For the right foot of a small walking robot, I want a simple front support, with as few operations as you can manage.

The foot tilts sideways about an axis 32.5 mm above the top of its plate. A 4 mm shoulder screw on this axis stands out from the ankle's flat front. Over it goes a plastic bush, 5.5 mm outside and 3 mm long overall, with a 9.5 mm flange 0.75 thick on the ankle side, which is pressed into your part. Keep 0.5 mm between flange and ankle. Fix the part to the foot plate with four M2 screws from below, at 9 mm either side of the axis, 5.75 and 15.25 mm behind the ankle's front.

Loads: 20 N down, the robot's whole weight, and 20 N lengthwise if it stubs its toe. Production is 300 a year, for indoor use.

Few operations means one bend. I laser-cut a flat blank of 1.5 mm aluminium 5052-H32 and fold only the foot, 26 mm wide, back under the ankle.

Does it hold without ribs? A stubbed toe gives 20 x 31.8 = 636 N mm. Through the first two screw holes that makes 80 MPa, or about 100 with the robot's weight on top. Both are well under the yield of about 190, so yes. The bush sees only 20 / (4 x 3) = 1.7 MPa.

In place of ribs the upright is simply wide, 35 mm. That is more than the foot, so its corners run down past the bend and stop 0.5 mm above the foot plate. A 1.5 mm slot on each side separates them from the bend, which would otherwise tear the sheet there.

Above, the sides slope in to a rounded top, with about 3 mm of metal round the bush's 5.5 mm hole.

CAD program (build123d, mm):

```python
"""Right toe lug, wide and plain. The origin lies on the foot's tilt axis, in the lug's outer face, 2.75 in front of the ankle's front; +y points back, +z up."""

from build123d import *

HIP_Z = 228.54
T = 1.5
R = 1.5  # inside its bends
SETBACK = T + R  # outer face to the start of a square bend
M2_HOLE = 2.4
HIP_DROP = 53
THIGH = 62
SHIN = 77
PITCH_Z = HIP_Z - HIP_DROP
KNEE_Z = PITCH_Z - THIGH
ANKLE_Z = KNEE_Z - SHIN
BUSH_D = 5.5
LUG_WIDE = 17.5
LUG_FOOT = 13
LUG_DEPTH, LUG_SCREWS = 22, [(x, y) for x in (-9, 9) for y in (8.5, 18)]
PAD_T = 0.5
SOLE_T = 2
FOOT_TOP = PAD_T + SOLE_T + T


def outline(*corners, mode=Mode.ADD):
    """An outline through corners (u, v) or (u, v, radius), added to the open sketch."""
    with BuildSketch(mode=Mode.PRIVATE) as shape:
        Polygon(*[c[:2] for c in corners], align=None)
        for u, v, radius in (c for c in corners if len(c) == 3):
            fillet(shape.vertices().sort_by_distance((u, v, 0))[0], radius)
    add(shape.sketch, mode=mode)


def symmetric(*half, mode=Mode.ADD):
    """An outline from the corners of its half at +u."""
    outline(*half, *[(-c[0], *c[1:]) for c in reversed(half)], mode=mode)


def holes(d, *places):
    with Locations(*places):
        Circle(d / 2, mode=Mode.SUBTRACT)


def fold(wall, at, toward, width, angle=90, t=T):
    """Adds a bend of one thickness's radius to the sheet on the plane wall, at the edge whose middle is at; a positive angle folds to the plane's +z.
    Gives the plane of the next wall: u along the bend, v away from its end."""
    away = wall.x_dir * toward[0] + wall.y_dir * toward[1]
    along, root = away.cross(wall.z_dir), wall.from_local_coords(at)
    centre = root + wall.z_dir * (2 * t if angle > 0 else -t)
    axis = Axis(centre, along if angle > 0 else -along)
    revolve(Plane(root + wall.z_dir * t / 2, along, away) * Face.make_rect(width, t), axis, abs(angle))
    return Plane(centre + (root - centre).rotate(axis, abs(angle)), along, wall.z_dir.rotate(axis, abs(angle)))


def flange(width, length, corner=2):
    """A plain flange on the plane that fold gives."""
    symmetric((width / 2, 0), (width / 2, length, corner))


LUG_WALL = Plane((0, 0, 0), (-1, 0, 0), (0, 1, 0))  # a lug's outer face, about the ankle roll axis
LUG_ROOT = FOOT_TOP + SETBACK - ANKLE_Z
LUG_NOSE = 9.5  # this lug's slopes meet 1 below this height, over its eye


def lug_foot():
    with BuildSketch(fold(LUG_WALL, (0, LUG_ROOT), (0, -1), 2 * LUG_FOOT), mode=Mode.PRIVATE) as foot:
        flange(2 * LUG_FOOT, LUG_DEPTH - SETBACK, 3)
        holes(M2_HOLE, *[(x, y - SETBACK) for x, y in LUG_SCREWS])
    extrude(foot.sketch, amount=T)


ear = LUG_ROOT - SETBACK + 0.5
half = [(LUG_FOOT, LUG_ROOT), (LUG_FOOT, LUG_ROOT + T, 0.7), (LUG_FOOT + T, LUG_ROOT + T, 0.7), (LUG_FOOT + T, ear, 0.8), (LUG_WIDE, ear, 0.8),
        (LUG_WIDE, -10, 4)]
with BuildPart() as lug:
    with BuildSketch(LUG_WALL):
        outline(*half, (0, LUG_NOSE - 1, 6), *[(-c[0], *c[1:]) for c in reversed(half)])
        holes(BUSH_D, (0, 0))
    extrude(amount=T)
    lug_foot()

result = lug.part
```
